- Two of these stop a 34 g battery from rattling and creeping in the two loops that carry it under a small quadcopter.
- Seat: a recess in the loop's roof, 12.4 mm across and 1.5 mm deep, running through the loop, which is 5.0 mm long at the shorter one. Nothing closes the recess at its ends.
- Datum, the loop's floor: the recess's roof is 15.0 mm above it.
- The battery lies on that floor and is 12.5 to 13.3 mm high. It is pushed in along the loop by hand at every change.
- Dry air, 0 to 35 °C.
- 40,000 a year.

The space above the battery varies from 1.7 to 2.5 mm, so the pad has to be soft and thicker than the larger figure. Foam 3 mm thick is squeezed by 0.5 mm on the lowest pack and 1.3 mm on the highest. It stands 1.5 mm out of its recess.

In plan it is 12 x 4.5 mm, which leaves 0.2 mm a side across the recess and keeps it within the shorter loop. The recess's sides hold it sideways. Along the loop only adhesive resists the push of a pack going in, so the strip is self-adhesive, and the corners are rounded to 1 mm so that they peel less easily.

A flat outline like this is cut from strip on a steel-rule die.

The part in build123d (millimetres):

```python
"""Pack pad. x runs along the loop; z = 0 is the face towards the battery, 12 mm above the loop's floor while the foam is free."""

from functools import cache
from build123d import *

FOAM_L = 4.5
FOAM_W = 12
FOAM_R = 1
FOAM_T = 3


@cache
def make_pad():
    with BuildPart() as pad:
        with BuildSketch():
            RectangleRounded(FOAM_L, FOAM_W, FOAM_R)
        extrude(amount=FOAM_T)
    return pad.part


result = make_pad()
```
